The battery of a cleaning robot goes in from below, and this door keeps it there.
- Opening in the floor plate: 39.5 x 70 mm, corner radius 2. The plate is 2 mm thick, and its underside, 10 mm above the ground, must stay smooth.
- A 2 mm wall stands round the opening on the plate's inner side; it may be notched.
- Beyond the left long edge, the plate's inner side is free for 6 mm, within 15 mm of each corner. Beyond the right long edge it is free for 15 mm, from 20 to 55 mm ahead of the opening's rear end. The plate can be shaped to suit there.
- Battery: four cells of 18.6 mm in two layers, lying along the opening, 195 g. The lower two rest on the door, 1.8 mm above the plate's underside. A hard set-down makes 19 N.
- Opened every year or two, and not by children.
- 60,000 needed yearly.

Rare opening and child safety speak for screws, but two are enough if the other edge hooks in. The door is an ABS moulding, like most casings of this size.

The plate is 39 x 69.5 mm, which leaves 0.25 mm all round, and 1.8 mm thick, so the cells rest directly on it.

On the left edge two tongues, 8 mm wide and 1.75 mm thick, pass through notches and lie 2.5 mm over the floor plate. The door goes in tilted, tongues first. On the right two ears carry the screws, 22.5 mm apart. Cups sink the heads 2.5 mm, so nothing stands out below.

With 19 N from the battery, each tongue carries about 5 N at a lever of 3.6 mm, which gives about 4 MPa. The necks of the ears see the most, about 7 MPa.

A rib 1.2 mm thick and 3.2 mm high runs lengthwise between the two lower cells. It stiffens the plate. It does not hold the pack sideways: the cells clear it by 1.7 mm, and the wall round the opening stops them after about 1 mm.

The part in OpenSCAD (millimetres):

```openscad
// Battery door, as it lies in the robot: x to the right, y forward, z up from the ground. The opening's middle is at x = 30.75, y = 60.

$fn = 96;

WALL = 2.0;
RIB = 1.2;
DRAFT = 0.6;
CLEAR = 3.3;
HEAD_ROOM = 7.0;
FLOOR_Z = 10;
FLOOR_TOP = 12;
SEAT_Z = 15;
POCKET = [9, 52.5, 23, 97];  // battery pocket outside: x from, to, y from, to
DOOR_SCREWS = [[58.5, 52], [58.5, 74.5]];
DOOR_T = 1.8;
DOOR_HEAD_Z = 12.5;
DOOR_TONGUES_Y = [34, 86];
DOOR_TONGUE_W = 8;
DOOR_TONGUE_L = 2.6;
eps = 0.01;

module rect(x0, x1, y0, y1, r = 0) {
    translate([x0 + r, y0 + r])
        offset(r = r)
            square([x1 - x0 - 2 * r, y1 - y0 - 2 * r]);
}

module battery_plan(inside = 0) {
    rect(POCKET[0] + inside, POCKET[1] - inside,
         POCKET[2] + inside, POCKET[3] - inside, 4 - inside);
}

module door_ears(r) {
    for (at = DOOR_SCREWS)
        hull() {
            translate(at) circle(r);
            translate([POCKET[1] - 4, at[1]]) circle(r);
        }
}

// x counts from the battery pocket's left face.
module door_tongues(x0, x1, z0, z1) {
    for (y = DOOR_TONGUES_Y)
        translate([POCKET[0] + x0, y - DOOR_TONGUE_W / 2, z0])
            cube([x1 - x0, DOOR_TONGUE_W, z1 - z0]);
}

// Cups that sink the screws' heads
module cups() {
    h = DOOR_HEAD_Z + DOOR_T - FLOOR_Z;
    for (at = DOOR_SCREWS)
        translate([at[0], at[1], FLOOR_Z])
            cylinder(h = h, r1 = 9.1 / 2, r2 = 9.1 / 2 - h * tan(DRAFT));
}

module screw_bores() {
    for (at = DOOR_SCREWS)
        translate([at[0], at[1], FLOOR_Z - eps]) {
            cylinder(h = DOOR_HEAD_Z - FLOOR_Z + eps, d = HEAD_ROOM - 1);
            cylinder(h = SEAT_Z - FLOOR_Z + eps, d = CLEAR);
        }
}

// Rib, between the cells
module rib() {
    middle = (POCKET[0] + POCKET[1]) / 2;
    length = POCKET[3] - POCKET[2] - 12;
    h = SEAT_Z - FLOOR_Z - DOOR_T;
    narrowing = 2 * h * tan(DRAFT);
    translate([middle, (POCKET[2] + POCKET[3]) / 2, FLOOR_Z + DOOR_T])
        linear_extrude(height = h, scale = [1 - narrowing / RIB, 1 - narrowing / length])
            square([RIB, length], center = true);
}

difference() {
    union() {
        translate([0, 0, FLOOR_Z])
            linear_extrude(height = DOOR_T) {
                battery_plan(WALL + 0.25);
                door_ears(4.65);
            }
        cups();
        // Tongues on the edge opposite the screws, which lie on the chassis's floor
        door_tongues(WALL + 0.25, 2 * WALL + 0.25, FLOOR_Z, FLOOR_TOP + DOOR_T);
        door_tongues(-DOOR_TONGUE_L, 2 * WALL, FLOOR_TOP + 0.05, FLOOR_TOP + DOOR_T);
        rib();
    }
    screw_bores();
}
```
